A toy cow's face shell closes against the rear half of its head at x = 0 (x out of the face, y left, z up, origin mid-head). The head is 87 x 113 mm, the face 34 deep. Screws from behind meet it at (0, ±37.3, −19) and (6, ±22, 25). Eyes 8.2 mm across, with 4.6 mm stems, bottom at (25.6, ±22.3, 6); a 33 x 47 mm patch surrounds the left one. A muzzle fills the face below an edge that falls from about z −20 in front to −32 at the seam, and hangs at (22, ±14, −14). An 18 x 10 mm touch foil sticks inside the crown. Through the seam pass ear slides (5.4 x 4.6 mm, y ±40.3, z 10) and horn necks 13 mm across (y ±36.6, z 43, leaning 57° out), each with an 18.4 mm flange 6 mm down. Round each ear slide a 6.8 mm return spring, 3.3 N at rest, bears on the wall inside; the slide's inner bearing in the rear half, at y ±29.8, is open toward the face and has to be closed from here. Both halves share a 90 N pull on a horn; the muzzle may push with 70 N. Make 50,000 a year.

Horns and ears cross the seam, so I cut their openings as half-holes in this shell's edge. The whole piece then draws straight forward in ABS, without slides. The wall is 2.4 mm, thickening to 4.4 mm at the flat for the touch foil; that spot cools last and may sink on the outside, which the first mouldings must show.

A horn's pull has to reach the shell, not the silicone's grip. At each horn two rails, 1.6 mm wide and 8 mm either side of the neck's middle, stand over the flange: outside the 13 mm opening and inside the flange's 18.4 mm. The rear half carries the other pair. At each ear a pad on the wall seats the front half of the spring, and a finger 1.3 mm thick reaches back into the open bearing and closes it, 0.15 mm clear of the slide.

Each eye drops into an 8.35 mm recess with a 1.6 mm floor, and its stem passes through to be screwed from behind. The patch lies in a recess 0.9 mm deep, with two peg holes. The seam screws get 5.2 mm posts and the muzzle's screws 4.4 mm posts, all cored. A lip 1.8 mm high, over the crown and on both cheeks, lines up the halves.

CAD program (CadQuery, mm):

```python
"""Head front."""

import math
import cadquery as cq

WALL = 2.4
RIB = 1.4
DRAFT, LEAST_DRAFT = 0.7, 0.55
LIP = 1.8  # height of the step in the seams
SEAM_GAP = 0.1
BOSS_D = 5.2
PILOT_D = 2.0
SMALL_BOSS_D = 4.4
SMALL_PILOT_D = 1.7
PATCH_SUNK = 0.9
PEG_D = 2.5
EYE_PATCH = [(14, -12), (6.5, -5.5), (3, 7), (3, 19), (5.5, 28), (13, 32.5), (23, 31), (32, 21), (36, 4), (33.5, -8.5), (25, -14.3)]
EYE_PATCH_PEGS = [(12, 24), (10, 0)]
CLIP_T = 0.7
STEM_D = 5.4
STEM_FLATS = 4.6
STEM_PLAY = 0.15
SPRING_L = 9  # the ear's return spring, as fitted
EAR_Y = 40.3
EAR_Z = 10
HEAD_HALF_WIDTH, HEAD_HALF_HEIGHT, FACE_DEPTH, NAPE_DEPTH = 43.6, 56.3, 34.3, 41.5
MUZZLE_EDGE = [(-45, -80), (-22, -51), (0, -31.6), (22, -21), (45, -18.4)]
HEAD_SCREWS = [(side * y, z, x) for y, z, x in ((37.3, -19, 0), (22, 25, 6)) for side in (1, -1)]  # y, z, x of the joint
LUG_Y, LUG_Z, LUG_X = 14, -14, 22  # the muzzle's front lugs
EYE_Y, EYE_Z, EYE_D, EYE_SEAT, EYE_FLOOR, EYE_STEM_D = 22.3, 6, 8.2, 25.6, 1.6, 4.6
HORN_ROOT, HORN_ROOT_ANGLE, HORN_NECK = (0, 36.6, 43.2), 57, (8, 3.2, 6.5)  # neck: forward, back, across
HORN_SEAT = -6.1
HORN_RAIL_Y = 8
SIDES = (1, -1)
X, Y, Z = cq.Vector(1, 0, 0), cq.Vector(0, 1, 0), cq.Vector(0, 0, 1)


def peg(at, way, d, length, draft=DRAFT):
    """A boss, pin or cored hole, d across where it starts; it widens along its way by the draft."""
    at = cq.Vector(at)
    if not draft:
        return cq.Solid.makeCylinder(d / 2, length, at, way)
    grown = d / 2 + length * math.tan(math.radians(draft))
    return cq.Solid.makeCone(d / 2, grown, length, at, way)


def rib(at, way, along, length, width, height, draft=DRAFT):
    """A rib, pad or pocket, length x width where it starts; it widens along its way by the draft."""
    grown = height * math.tan(math.radians(draft))
    frame = cq.Plane(at, along, along.cross(way))
    wedge = cq.Solid.makeWedge(
        length, height, width, -grown, -grown, length + grown, width + grown, cq.Vector(-length / 2, 0, -width / 2), Z
    )
    return wedge.moved(cq.Location(frame))


def block(x0, x1, y0, y1, z0, z1):
    return cq.Solid.makeBox(x1 - x0, y1 - y0, z1 - z0, cq.Vector(x0, y0, z0))


def exit_point(skin, start, way):
    """Where a line from inside leaves a skin."""
    inside = cq.Edge.makeLine(start, start + way.normalized() * 100).intersect(skin)
    return max((vertex.Center() for vertex in inside.Vertices()), key=lambda point: point.dot(way))


def pilot(at, way, d, length):
    """A cored hole for a tapping screw; it narrows from its mouth."""
    return peg(at, way, d + 0.1, length, -LEAST_DRAFT)


def screw_post(at, way, length, d=BOSS_D, hole=PILOT_D):
    """A boss that is cored to its root, from its tip along its way."""
    return peg(at, way, d, length).cut(pilot(at, way, hole, length))


def section(z, front, rear, half, front_full, rear_full):
    """A rounded outline at height z; a fullness of 2 is an ellipse."""
    points = []
    for k in range(32):
        c, s = -math.cos(k * math.pi / 16), -math.sin(k * math.pi / 16)
        full = front_full if c > 0 else rear_full
        r = (abs(c) ** full + abs(s) ** full) ** (-1 / full)
        points.append(cq.Vector(r * c * (front if c > 0 else rear), half * r * s, z))
    return cq.Wire.assembleEdges([cq.Edge.makeSpline(points, periodic=True, parameters=list(range(33)))])


def head(inset=0.0):
    """The head from chin to crown, so far under the skin."""
    rows = []
    for k in range(-18, 19):
        u = math.sin(math.radians(87.5 * k / 18))
        close = lambda full: (1 - abs(u) ** full) ** (1 / full)
        face = (FACE_DEPTH * (1 - 0.14 * max(u + 0.3, 0) ** 1.5) - inset) * close(3.6)
        nape = (NAPE_DEPTH * (1 + 0.13 * u) - inset) * close(2.5 if u > 0 else 2.25)
        rows.append(section(u * (HEAD_HALF_HEIGHT - inset), face, nape, (HEAD_HALF_WIDTH - inset) * close(2.8), 2.05, 2.3))
    return cq.Solid.makeLoft(rows)


def muzzle_side(shift=0.0):
    """All that lies on the muzzle's side of its edge."""
    edge = [(x, z + shift) for x, z in MUZZLE_EDGE]
    return (
        cq.Workplane("XZ", origin=(0, -90, 0))
        .spline(edge)
        .lineTo(90, edge[-1][1])
        .lineTo(90, -110)
        .lineTo(edge[0][0], -110)
        .close()
        .extrude(-180)
        .val()
    )


def foil_seat():
    """The small flat inside the crown that a touch foil is stuck to; z points into the wall."""
    skin, way = head(WALL), cq.Vector(22, 0, 46)
    point = exit_point(skin, cq.Vector(0, 0, 0), way)
    vertex = cq.Vertex.makeVertex(*point.toTuple())
    normal = min(skin.Faces(), key=lambda face: face.distance(vertex)).normalAt(point)
    if normal.dot(way) < 0:
        normal = normal * -1
    return cq.Plane(point - normal * 1.7, Y, normal)


def stem_hole(side):
    """Guides an ear's slide through the wall, and keeps it from turning."""
    width, height = STEM_D / 2 + STEM_PLAY, STEM_FLATS / 2 + STEM_PLAY
    return cq.Workplane("XY", origin=(0, side * (EAR_Y + 2), EAR_Z)).box(2 * height, 6, 2 * width).val()


def eye_patch_prism(grow=0.0):
    my, mz = (sum(p[i] for p in EYE_PATCH) / len(EYE_PATCH) for i in (0, 1))
    outline = []
    for y, z in EYE_PATCH:
        reach = math.hypot(y - my, z - mz)
        outline.append((y + grow * (y - my) / reach, z + grow * (z - mz) / reach))
    return cq.Workplane("YZ", origin=(8, 0, 0)).spline(outline, periodic=True, makeWire=True).extrude(35).val()


def eye_patch_pegs(play=0.0):
    skin = head(0.4)
    return [
        peg(exit_point(skin, cq.Vector(0, y, z), X) + X * (play * 20), X * -1, PEG_D + play, 3.5 + play * 40, 0)
        for y, z in EYE_PATCH_PEGS
    ]


def horn_place(side):
    """x forward, z out of the skin at the horn's root."""
    x, y, z = HORN_ROOT
    return cq.Location(cq.Vector(x, side * y, z), X, -side * HORN_ROOT_ANGLE)


def horn_neck(grow, z0, z1):
    """Egg-shaped and widest in the seam, so that both halves close on it.."""
    forward, back, across = (size + grow for size in HORN_NECK)
    return (
        cq.Workplane("XY", origin=(0, 0, z0))
        .ellipseArc(forward, across, -90, 90, startAtCurrent=False)
        .ellipseArc(back, across, 90, 270)
        .close()
        .extrude(z1 - z0)
        .val()
    )


def horn_seat():
    """All that lies under a horn's foot, which follows the head lengthwise and is straight across."""
    skin = head().moved(horn_place(1).inverse)
    crest = [(x, exit_point(skin, cq.Vector(x, 0, -20), Z).z + 0.3) for x in range(-12, 21, 4)]
    return (
        cq.Workplane("XZ", origin=(0, -16, 0))
        .spline(crest)
        .lineTo(crest[-1][0], -25)
        .lineTo(crest[0][0], -25)
        .close()
        .extrude(-32)
        .val()
    )


def horn_pads():
    # low pads fill the gap between the horns' feet and the round of the head
    seat = horn_seat()
    return [horn_neck(2.8, -6, 0).translate(Y * (side * 1.2)).intersect(seat).moved(horn_place(side)) for side in SIDES]


def horn_rails(way):
    """Level seats for the flanges of the horns' cores, from the seam that way.."""
    return [
        rib((-way * 0.5, hand * HORN_RAIL_Y, HORN_SEAT + 1), X * way, Z, 2, 1.6, 18, LEAST_DRAFT).moved(horn_place(side))
        for side in SIDES
        for hand in SIDES
    ]


def lip_zones():
    """The stretches of the head's seam that are stepped: over the crown and down each cheek.."""
    return [block(-LIP, 0.5, -23, 23, 40, 60), *[block(-LIP, 0.5, side * 42 - 6, side * 42 + 6, -13, 2.5) for side in SIDES]]


def seam_openings():
    return [horn_neck(0.05, -8, 1).moved(horn_place(side)) for side in SIDES] + [stem_hole(side) for side in SIDES]


def eye_seats(grow=0.0):
    return [peg((EYE_SEAT - grow, side * EYE_Y, EYE_Z), X, EYE_D + 0.15 + 2 * grow, 10) for side in SIDES]


room = (
    head(WALL)
    .cut(cq.Workplane(foil_seat()).box(40, 40, 20, centered=(True, True, False)).val())
    .cut(*[screw_post((x, y, z), X, 30) for y, z, x in HEAD_SCREWS])
    .cut(*[rib((0.5, math.copysign(40.6, y), z), X, Y, 3.4, RIB, 20) for y, z, x in HEAD_SCREWS[:2]])
    .cut(*[screw_post((LUG_X, side * LUG_Y, LUG_Z), X, 12, SMALL_BOSS_D, SMALL_PILOT_D) for side in SIDES])
    .cut(*eye_seats(EYE_FLOOR))
    .cut(*horn_rails(1))
)
for side in SIDES:  # the front half of the ear spring's seat, and a finger that closes the inner bearing of the ear's slide
    room = room.cut(rib((0, side * (EAR_Y + 2), EAR_Z), X, Y, 4, 10, 14))
    room = room.cut(rib((STEM_FLATS / 2 + STEM_PLAY, side * (EAR_Y - SPRING_L - CLIP_T - 0.85), EAR_Z), X, Z, 4.4, 1.3, 24))
room = room.clean()

lip = head(WALL / 2 + 0.05)
shell = (
    head()
    .fuse(*horn_pads())
    .intersect(block(0, 80, -80, 80, -80, 80))
    .fuse(*[lip.intersect(zone) for zone in lip_zones()])
    .cut(room)
    .cut(muzzle_side(SEAM_GAP))
    .cut(eye_patch_prism(0.15).cut(head(PATCH_SUNK)))
    .cut(*eye_patch_pegs(0.1))
    .cut(*eye_seats())
    .cut(*[peg((EYE_SEAT + 1, side * EYE_Y, EYE_Z), X * -1, EYE_STEM_D + 0.15, EYE_FLOOR + 1.5, 0) for side in SIDES])
    .cut(*seam_openings())
    .clean()
)

result = cq.Workplane(obj=shell)
```
